We need a seal between the connector panel and the iron base of a robot arm that works in coolant mist and chips. The base has a window 132 mm square with 10 mm corners. Round it runs a rebate 146 mm square with 20 mm corners, 3.2 mm deep. The panel is a flat steel plate that is screwed down metal to metal on the face outside the rebate, so 3.2 mm is all the height that the seal has. The four panel screws lie outside the rebate, at ±74 and ±73 mm from its centre. The rebate's floor is cast and not machined. The panel comes off for service, and nothing may hang into the window, where the harness is drawn through. 400 a year.

A rough cast floor needs a seal that gives way easily, so I use closed-cell foam, 5 mm thick. In the 3.2 mm rebate it is squeezed by 36%, which takes up the unevenness without bowing the panel, and the panel still seats on metal.

The outline is 145 mm square with 20 mm corners, which leaves 0.5 mm each side, so it drops in without buckling. The opening is 133 mm square with 10.5 mm corners, 0.5 mm back from the window all round, so it stays out of the harness's way. Rounder corners would not: with a 12 mm radius they would stand 0.1 mm into the window. The band is 6 mm wide on the straights and about 4.5 mm at the corners. The screws pass outside it, so it needs no holes.

It is laser cut from sheet in one piece, without joints that could leak. No tool is needed for 400 a year.

CAD program (CadQuery, mm):

```python
"""Panel gasket."""

import cadquery as cq

PANEL_WINDOW = 132
FOAM_T = 5

result = (
    cq.Workplane("XY")
    .workplane(offset=-FOAM_T / 2)
    .rect(145, 145)
    .extrude(FOAM_T)
    .edges("|Z")
    .fillet(20)
    .cut(
        cq.Workplane("XY")
        .workplane(offset=-FOAM_T / 2)
        .rect(PANEL_WINDOW + 1, PANEL_WINDOW + 1)
        .extrude(FOAM_T)
        .edges("|Z")
        .fillet(10.5)  # 0.5 back from the window, round its 10 mm corners too
    )
)
```
